The shaft joins a drone's rotor to its bearings and carries lift and bending, but no drive torque. Heights are from the underside of the lower bearing. Two 15 × 28 × 7 mm bearings lie at 0 to 7 and 13 to 20 mm, and their inner rings must slide so that a spring can preload them. The rotor's aluminium hub has a 15.47 mm H7 bore from 20.9 to 30.4 mm, then a 17.1 mm recess up to its top face at 31.9 mm. A retainer seats on the shaft's lower end at 1 mm, with three M3 screws on a 4.2 mm radius. A centring pin with a 10.03 mm plug, 5 mm long, is pressed into the top. Loads are 100 N upward and 7 N m; the hub reaches 70 °C in wet air. 1,200 a year.

Two fits on one shaft settle its shape. The bearings' length is ground to 14.99 mm, g5, so the rings slide. The hub's seat is 15.515 mm, h5, which makes the press 0.019 to 0.045 mm tight. Warming to 70 °C takes about 0.01 mm of that, since aluminium grows more than steel. The loosest fit may then rock under 7 N m, so this needs a test.

A head of 17 mm, 1.5 mm high, fills the hub's recess and takes the lift, so the press doesn't have to.

I turn it from 420 stainless, which resists the wet and can be hardened for the sliding rings, then grind it. Bending isn't critical: 7,000 N mm over a section modulus of 288 mm³ is 24 MPa. So a 9 mm bore from the top saves about 8 g. The lowest 9 mm stay solid for the three M3 threads, and the bore opens to 10 mm for the pin.

The part in FreeCAD (millimetres):

```python
"""Shaft. It stands along z, head up, and the underside of the lower bearing is at z = 36.5."""

import math
import FreeCAD as App
import Part
from FreeCAD import Vector

LEAD_IN = 0.3
SHAFT_D = 15
JOURNAL_D = SHAFT_D - 0.01
SHAFT_FOOT, SHAFT_STEP, SHAFT_HEAD_D, SHAFT_HEAD_H, SHAFT_BORE, SHAFT_SOLID = 37.5, 58, 17, 1.5, 9, 9
HUB_BORE_D, HUB_PRESS = 15.47, 0.045  # the tightest press, H7 on h5; the loosest is 0.019, and about 0.009 of that is left when the aluminium hub is at 70 °C
HUB_SEAT_D = HUB_BORE_D + HUB_PRESS
RETAINER_R, RETAINER_ANGLES, RETAINER_THREAD, RETAINER_DRILLED = 4.2, (0, 120, 240), 5.8, 6.7  # three M3 off the axis, which neither sense of turning can undo
EDGE = 0.5
PLUG_D = 10
PLUG_H = 5
HUB_TOP = 68.4


def polar(r, angle):
    return r * math.cos(math.radians(angle)), r * math.sin(math.radians(angle))


def outline(*points):
    """A half section in the XZ plane, from its corners."""
    corners = [Vector(x, 0, z) for x, z in points]
    return Part.Face(Part.makePolygon(corners + corners[:1]))


def turned(*points):
    return outline(*points).revolve(Vector(0, 0, 0), Vector(0, 0, 1), 360)


def tapped(d, pitch, thread, drilled, point=140):
    """A blind tapped hole that goes up from its origin."""
    core = (d - pitch) / 2
    return turned((0, 0), (0, drilled + core / math.tan(math.radians(point / 2))), (core, drilled), (core, thread), (d / 2, thread), (d / 2, 0))


r, seat, head, neck, floor = JOURNAL_D / 2, HUB_SEAT_D / 2, SHAFT_HEAD_D / 2, HUB_TOP - SHAFT_HEAD_H, SHAFT_FOOT + SHAFT_SOLID
shaft = turned((0, SHAFT_FOOT), (r - EDGE, SHAFT_FOOT), (r, SHAFT_FOOT + EDGE), (r, SHAFT_STEP), (seat, SHAFT_STEP + EDGE), (seat, neck),
               (head, neck), (head, HUB_TOP - LEAD_IN), (head - LEAD_IN, HUB_TOP),
               (PLUG_D / 2 + LEAD_IN, HUB_TOP), (PLUG_D / 2, HUB_TOP - LEAD_IN), (PLUG_D / 2, HUB_TOP - PLUG_H), (SHAFT_BORE / 2, HUB_TOP - PLUG_H),
               (SHAFT_BORE / 2, floor + SHAFT_BORE / 2 * math.tan(math.radians(20))), (0, floor))
hole = tapped(3, 0.5, RETAINER_THREAD, RETAINER_DRILLED, point=118)
for a in RETAINER_ANGLES:
    shaft = shaft.cut(hole.translated(Vector(*polar(RETAINER_R, a), SHAFT_FOOT)))

result = shaft
Part.show(result)
```
